Background: the tube of a sealant gun holds a soft foil pack while a plunger presses it out at the front.

- Packs are 47 to 49 mm in diameter and up to 330 mm long. With the plunger fully back, the first 35 mm of the tube is taken up, and a nozzle flange needs a few millimetres at the front.
- A 50 mm steel washer must fit inside the rear end.
- A threaded nylon collar, 19 mm long with a 54.1 mm bore, goes on each end. Its mouth opens as a cone to 56.4 mm at the tube's end, and it has two opposite 5.6 mm holes, 12 mm in.
- The collars must neither pull off at 3,000 N nor turn.
- Pressure inside reaches 1.5 MPa.
- The bore must stay smooth, and wet sealant must not corrode it.
- 50,000 a year, in a gun that is carried all day.

The collars' bore sets the outside at 54 mm. A 1.5 mm wall leaves a 51 mm bore, 2 mm more than the largest pack. In 6063-T6 the hoop stress is 1.5 × 25.5/1.5 = 25.5 MPa, so the wall has plenty in hand for knocks, and the tube weighs about 250 g. It is cut from drawn stock and anodised, with no turning.

The length is 375 mm: 35 mm for the plunger, 330 mm for the pack and 10 mm for the flange and spare.

A wall this thin shouldn't carry a thread, and a glued collar would depend on clean surfaces. Instead, one stroke at each end flares the tube by 1.2 mm into the collar's cone and presses two dimples, 1 mm high, into its holes. The flare bears on about 200 mm² of nylon, 15 MPa at 3,000 N, and the dimples stop the collar from turning. Both bulge outward, so the bore stays clear.

The part in FreeCAD (millimetres):

```python
"""Barrel."""

import FreeCAD as App
import Part
from FreeCAD import Vector

BARREL_D, BARREL_WALL, BARREL_L = 54, 1.5, 375
FLARE = 1.2
FLARE_L = 1.7
DIMPLE_Z = 12
DIMPLE_R = 4
DIMPLE_H = 1
REAR_CAP_TURN, FRONT_CAP_TURN = -8, 30


def swaged(r):
    """A cylinder as long as the barrel, flared at each end, with two dimples there that face the holes of the collar."""
    rear = Part.makeCone(r + FLARE, r, FLARE_L)
    middle = Part.makeCylinder(r, BARREL_L - 2 * FLARE_L, Vector(0, 0, FLARE_L))
    front = Part.makeCone(r, r + FLARE, FLARE_L, Vector(0, 0, BARREL_L - FLARE_L))
    body = rear.multiFuse([middle, front])
    # The sphere's seam is turned inward, away from the dimple
    dimple = Part.makeSphere(DIMPLE_R).rotated(Vector(0, 0, 0), Vector(0, 0, 1), 180)
    dimples = []
    for z, turn in ((DIMPLE_Z, REAR_CAP_TURN), (BARREL_L - DIMPLE_Z, FRONT_CAP_TURN)):
        for angle in (turn, turn + 180):
            moved = dimple.translated(Vector(r + DIMPLE_H - DIMPLE_R, 0, z))
            dimples.append(moved.rotated(Vector(0, 0, 0), Vector(0, 0, 1), angle))
    return body.multiFuse(dimples)


result = swaged(BARREL_D / 2).cut(swaged(BARREL_D / 2 - BARREL_WALL))
Part.show(result)
```
